A temperature probe's lead has to leave a freezer chamber at −80 °C through its back wall, and this part keeps the way open while foam is poured round it. From the chamber's face of the inner sheet to the outside of the outer sheet is 82.6 mm, and their holes are cut 0.2 mm larger than the part; the probe, 6 mm across, must pass through for replacement, and a soft foam plug 7 mm across shuts the warm end round the lead. It bears no load beyond the foam's pressure, must not carry cold to the outside, and 2,000 are needed a year.

Heat leakage rules out metal. A polycarbonate tube 10 outside and 6.3 inside has 47 mm² of section, so at 105 K it passes 0.2 × 47e-6 / 0.082 × 105 = 0.012 W. The same tube in stainless steel would pass nearly 1 W.

The bore of 6.3 lets the 6 mm probe through with 0.3 to spare, and squeezes the 7 mm plug enough to hold it. The wall of 1.85 stands up to the rising foam.

Length is 87: the tube stands 1.5 into the chamber and about 3 beyond the outer sheet, so sealant can be run round it at both faces and foam cannot reach the bore. A plain tube sawn square needs no mould, and either end can go first.

The part in OpenSCAD (millimetres):

```openscad
// Probe tube.

$fn = 96;

HALF = 297.5;
ROOM_X = 215;
WALL = HALF - ROOM_X;
SLEEVE_OVER = 1.5;  // past the inner sheet, into the chamber
PROBE_BORE = 6.3;
PROBE_TUBE = 10;
PROBE_L = SLEEVE_OVER + WALL + 3;
eps = 0.01;

module tube(d, bore, length) {
    difference() {
        cylinder(d = d, h = length);
        translate([0, 0, -eps])
            cylinder(d = bore, h = length + 2 * eps);
    }
}

tube(PROBE_TUBE, PROBE_BORE, PROBE_L);
```
